This is the floor of a spraying drone's hub. Datum: hub centre, x along one arm, -y forward.
- Arms every 60° from x: clamps 44 mm wide, radius 91 to 179; M3 screws at radii 95 and 175, 18.5 mm to each side.
- M4 spacers: radius 180, 11° each side of every arm.
- Leg sockets at (±125, ±110): 8 mm pilot, four M4 on a 33 mm circle at 45, 135, 240 and 300°; rear pair turned 180°.
- Tank buffers: M4 at (±88, ±88).
- Controllers midway between arms: M3 at radii 112 and 148.
- Power board: M3 at radius 47; 60, 120, 240 and 300°.
- Cable grommet: 20 mm hole at (122, 35).
- Hand-turned 80 mm filler cap, level with this part, at (0, -228).
- Loads: 80 N up per arm at radius 700; landing at 26 kg, 0.5 m/s down, 1 m/s drift.
- Wet with spray; 200 a year.

What bolts on here needs only flat faces, so a laser-cut sheet does the job: all the holes come in one cut, true to each other, with no tooling. I take 6061-T6 for its strength at low weight.

The landing sets the thickness. At 3 mm I estimate 185 MPa beside the leg sockets, against a yield of 240; this is still to be tested. Stress goes with the square of thickness, so 2 mm would see about 415 MPa and bend for good.

The disc is 380 mm across, which leaves 7.7 mm of metal outside the spacer holes. At the front, a scallop of 54 mm radius round the filler leaves 14 mm for fingers beside the cap. Its corners are rounded to 10 mm.

The laser leaves sharp edges, and at the scallop they could cut the fingers that turn the cap. So a 45° cutter breaks all edges by 0.3 mm on both faces. Bare aluminium would also pit under the spray, so the plate is then anodised black, 15 µm thick, before it is fitted. The coat narrows the holes by less than 0.02 mm, and even the leg sockets' pilots have 0.2 mm of play.

Six windows of 56 x 30 mm save weight. They lie between the clamps' two rows of screws, with 10 mm corners. A 64 mm opening in the middle stays inside the board's four posts.

The model, in CadQuery:

```python
"""Lower plate."""

import math
import cadquery as cq

ARMS = 6
ARM_STEP = 360 / ARMS
M3_CLEAR, M4_CLEAR = 3.4, 4.5
EDGE_BREAK = 0.3  # milled on both faces, to spare the fingers at the filler cap; then the plate is anodised
HUB_D = 380
LOWER_PLATE_T = 3  # it takes the legs' moments when the machine lands with drift
HUB_CLAMPS = (95, 175)  # along the arm
STANDOFF_R = 180
STANDOFF_ANGLE = 11
LOWER_WINDOW = (56, 30, 10)  # lightening windows under the arms
CENTRE_HOLE_D = 64
SCALLOP_R, SCALLOP_FILLET = 54, 10  # room for fingers round the filler cap
FLOOR_GROMMET = (20, 15, 25)
PUMP_LEAD_AT = (122, 35)
CLAMP_SCREWS = 37
ROOT_R = sum(HUB_CLAMPS) / 2
LEG_X = 125
LEG_Y = 110
LEG_PCD = 33
LEG_FLANGE_ANGLES = (45, 135, 240, 300)  # the socket fits one way only
LEG_PILOT_HOLE = 8.2
FILLER_Y = -228
BUFFER_AT = 88
ESC_R = 100
ESC_SCREWS = (12, 48)
PDB_POST_R = 47
PDB_POST_ANGLES = (60, 120, 240, 300)


def polar(radius, angle):
    return radius * math.cos(math.radians(angle)), radius * math.sin(math.radians(angle))


def turned(x, y, angle):
    c, s = polar(1, angle)
    return x * c - y * s, x * s + y * c


def corners(x, y):
    return [(x, y), (-x, y), (-x, -y), (x, -y)]


ARM_ANGLES = [k * ARM_STEP for k in range(ARMS)]
BAY_ANGLES = [a + ARM_STEP / 2 for a in ARM_ANGLES]
CLAMP_HOLES = [turned(r, side * CLAMP_SCREWS / 2, a) for a in ARM_ANGLES for r in HUB_CLAMPS for side in (-1, 1)]
STANDOFFS = [polar(STANDOFF_R, a + side * STANDOFF_ANGLE) for a in ARM_ANGLES for side in (-1, 1)]
LEGS = corners(LEG_X, LEG_Y)
LEG_FLANGE_HOLES = [polar(LEG_PCD / 2, a) for a in LEG_FLANGE_ANGLES]
LEG_SCREWS = [(x - u, y - v) if y > 0 else (x + u, y + v) for x, y in LEGS for u, v in LEG_FLANGE_HOLES]
BUFFERS = corners(BUFFER_AT, BUFFER_AT)
ESC_HOLES = [polar(ESC_R + x, a) for a in BAY_ANGLES for x in ESC_SCREWS]
PDB_POSTS = [polar(PDB_POST_R, a) for a in PDB_POST_ANGLES]

plate = (
    cq.Workplane("XY")
    .circle(HUB_D / 2)
    .extrude(LOWER_PLATE_T)
    .pushPoints([(0, FILLER_Y)])
    .circle(SCALLOP_R)
    .cutBlind(LOWER_PLATE_T)
    .edges("|Z")
    .edges("<Y")
    .fillet(SCALLOP_FILLET)
)

window_length, window_width, window_radius = LOWER_WINDOW
windows = (
    cq.Workplane("XY")
    .polarArray(ROOT_R, 0, 360, ARMS)
    .rect(window_length, window_width)
    .extrude(LOWER_PLATE_T)
    .edges("|Z")
    .fillet(window_radius)
)
plate = plate.cut(windows)

for spots, d in (
    ([(0, 0)], CENTRE_HOLE_D),
    (STANDOFFS + LEG_SCREWS + BUFFERS, M4_CLEAR),
    (LEGS, LEG_PILOT_HOLE),
    (CLAMP_HOLES + ESC_HOLES + PDB_POSTS, M3_CLEAR),
    ([PUMP_LEAD_AT], FLOOR_GROMMET[0]),
):
    plate = plate.pushPoints(spots).circle(d / 2).cutBlind(LOWER_PLATE_T)

result = plate.faces("<Z or >Z").edges().chamfer(EDGE_BREAK)
```
